Four of these fingers, set round an axis, pluck a dead fly from a spider's web. They must shut by themselves and open only when a cone is pushed between them.

Heights count from the holder's lower face. The holder has four holes of 0.4 mm, 3 deep, on a 2.9 mm radius. A spreader runs on the axis: 4.7 mm in diameter, with a cone at 25.5° to the axis ending 1.5 mm wide. Its tip rests 11.5 mm below the face and advances 5 mm to open the fingers. Withdrawn, they stand in a 9 mm bore down to 17.5 mm.

The holder's face is 44.8 mm off the web's backing and travels 20 mm toward it. The tips must come within 2 mm of the backing, and withdrawn must clear pegs 15 mm high.

Flies are up to 7 mm long; silk pulls with 0.1 N. One robot a year, so four fingers.

Each finger is its own spring, bent flat from 0.3 mm hard stainless wire. Nothing needs hinging, and four thin wires slip between threads of silk.

The tip lies 23.5 mm below the holder. At full travel that leaves 44.8 - 20 - 23.5 = 1.3 mm to the backing; withdrawn, it stands at about 21.

From the top, the wire runs 3 mm up into the holder. Below, a ramp leads from 2.6 mm radius to 0.45, at the cone's own 25.5°, so the cone slides along it. Under this waist the wire bows out to 1.8 mm and hooks in to 0.5, which makes a cage with its floor nearly shut. With the spreader advanced, the waist stands 2.05 mm further out and the wire below it tilts by 1.5 x 2.05 / 12.5 = 0.246, so the hooks, 11 mm lower, open to 2 x (0.5 + 2.05 + 11 x 0.246) = about 10.5 mm.

Opening moves the waist 2.05 mm at 12.5 mm from the root: 3 x 190,000 x 0.15 x 2.05 / 12.5² = 1,100 MPa, before any preload. Only spring-hard wire takes that.

The part in FreeCAD (millimetres):

```python
"""Jaw. Drawn shut, as its own spring keeps it; the four cage the fly, and their hooks open to about 10.5 across."""

import math

import FreeCAD as App
import Part
from FreeCAD import Vector

JAW_WIRE = 0.3
JAW_IN = 3
JAW_BEND_R = 1
JAW_NECK, JAW_SHANK, JAW_WAIST, JAW_TIP = (2.9, -0.5), (2.6, -8), (0.45, -12.5), (0.5, -23.5)  # radius and height; the ramp runs from shank to waist
JAW_CAGE = [(0.6, -17), (1.8, -19.5), (1.8, -22.9)]
JAW_POINTS = [(JAW_NECK[0], JAW_IN), JAW_NECK, JAW_SHANK, JAW_WAIST, *JAW_CAGE, JAW_TIP]


def fillet_polyline(points, radius):
    """A wire through the points, with every inner corner rounded."""
    edges = []
    start = points[0]
    for before, corner, after in zip(points, points[1:], points[2:]):
        u = (before - corner).normalize()
        v = (after - corner).normalize()
        half = u.getAngle(v) / 2
        setback = radius / math.tan(half)
        bend_start = corner + u * setback
        bend_mid = corner + (u + v).normalize() * (radius / math.sin(half) - radius)
        bend_end = corner + v * setback
        edges.append(Part.LineSegment(start, bend_start).toShape())
        edges.append(Part.Arc(bend_start, bend_mid, bend_end).toShape())
        start = bend_end
    edges.append(Part.LineSegment(start, points[-1]).toShape())
    return Part.Wire(edges)


path = fillet_polyline([Vector(x, 0, z) for x, z in JAW_POINTS], JAW_BEND_R)
profile = Part.Wire(Part.Circle(Vector(JAW_NECK[0], 0, JAW_IN), Vector(0, 0, 1), JAW_WIRE / 2).toShape())
jaw = path.makePipeShell([profile], True, False)

result = jaw
Part.show(result)
```
